A sensor turret stands on the roof of a toy quadcopter, and this piece joins its cap and round circuit board to the roof. Heights count from the roof's flat pad, 20.8 mm across, and positions from its centre. The pad has a slot of 13.2 x 6.8 mm, its long axis at 135°, through which a plug of 8 x 2.8 mm must pass on its wires. Two 1.4 mm screws come up through the roof at (4.5, 4.5) and (-4.5, -4.5), pass the board and pull on the cap. The board is 18 mm across with its underside at 3.5 mm, and wires leave it below. The cap's rim lies at 3.7 mm; one quadrant of its inside runs through (6.4, 12.8), (9.7, 9.5), (9.7, 5.8) and (12.8, 2.9). The turret must not twist. Yearly need: 60,000.

Two screws already run from the roof to the cap, so the neck needs none of its own. It is clamped between them and only has to locate things.

It is a moulded ABS cup, 21 mm across at the top, with a 1 mm floor and room of 18.6 mm for the board. Two posts of 3.7 mm round the screws hold the board at its height and leave 2.5 mm beneath it for the wires.

A hollow spigot of 13 x 6.6 mm reaches 1.4 mm into the roof's slot. Being oblong, it sets the neck's angle while the screws go in; these stand 12.7 mm apart and then stop the turret from twisting. Its 11 x 4.6 mm bore passes the plug. Its sides taper by 5° so that it finds the slot. On top, a 1 mm flange follows the cap's inside with 0.12 mm of clearance all round and centres it. The mould is fed at the spigot's free end, so no gate mark stands in either fit.

The part in OpenSCAD (millimetres):

```openscad
// Turret neck. The roof's pad lies at z = 53.1, with its centre at x = y = 0.

$fn = 96;
eps = 0.01;

THIN = 1.0; // nominal wall of the turret
DRAFT = 1.0;
SMALL_CLEAR = 1.6;
TURRET_PAD_Z = 53.1;
TURRET_Z = 56.8;
TURRET_PLAN = [[6.9, 13.9], [10.8, 10], [10.8, 6.3], [13.9, 3.4]];
NECK_D = 21;
TURRET_SCREW = 4.5;
NECK_SLOT = [11, 4.6]; // passes the turret's plug, 8 x 2.8, and clocks the neck
NECK_SLOT_ANGLE = 135;
NECK_SLOT_R = 2;

function reversed(points) = [for (i = [len(points) - 1 : -1 : 0]) points[i]];

// Half an outline and its mirror image about x = 0.
function both_sides(points) = concat(points, [for (p = reversed(points)) [-p[0], p[1]]]);

// A round boss or hole along z; with draft it narrows toward the end.
module peg(at, start, end, d, draft = 0) {
    length = abs(end - start);
    translate([at[0], at[1], start])
        mirror([0, 0, end < start ? 1 : 0])
            cylinder(h = length, r1 = d / 2, r2 = d / 2 - length * tan(draft));
}

module neck_slot(by, start, end, draft = 0) {
    corner = NECK_SLOT / 2 - [NECK_SLOT_R, NECK_SLOT_R];
    rotate(NECK_SLOT_ANGLE)
        hull()
            for (x = [-1, 1], y = [-1, 1])
                peg([x * corner[0], y * corner[1]], start, end, 2 * (NECK_SLOT_R + by), draft);
}

module turret_plan() {
    polygon(both_sides(concat(TURRET_PLAN, [for (p = reversed(TURRET_PLAN)) [p[0], -p[1]]])));
}

TURRET_BOSSES = [for (s = [1, -1]) [s * TURRET_SCREW, s * TURRET_SCREW]];
TURRET_BOARD_Z = TURRET_Z - 0.2;
TURRET_BOARD_R = 9;

r = NECK_D / 2;
z = TURRET_PAD_Z;

difference() {
    union() {
        difference() {
            union() {
                translate([0, 0, z])
                    cylinder(h = TURRET_Z - z, r1 = r - 0.1, r2 = r);
                neck_slot(THIN + eps * tan(5), z + eps, z - 1.4, 5);
                translate([0, 0, TURRET_Z - 0.1])
                    linear_extrude(height = 1)
                        offset(delta = -(THIN + 0.22))
                            turret_plan();
            }
            peg([0, 0], TURRET_Z + 1, z + THIN, 2 * (TURRET_BOARD_R + 0.3), DRAFT);
            neck_slot(0, z + 2, z - 2, DRAFT);
        }
        for (at = TURRET_BOSSES)
            peg(at, z + 0.5, TURRET_BOARD_Z, 3.7);
    }
    for (at = TURRET_BOSSES)
        peg(at, z - 1, TURRET_Z, SMALL_CLEAR + 0.1, 0.6);
}
```
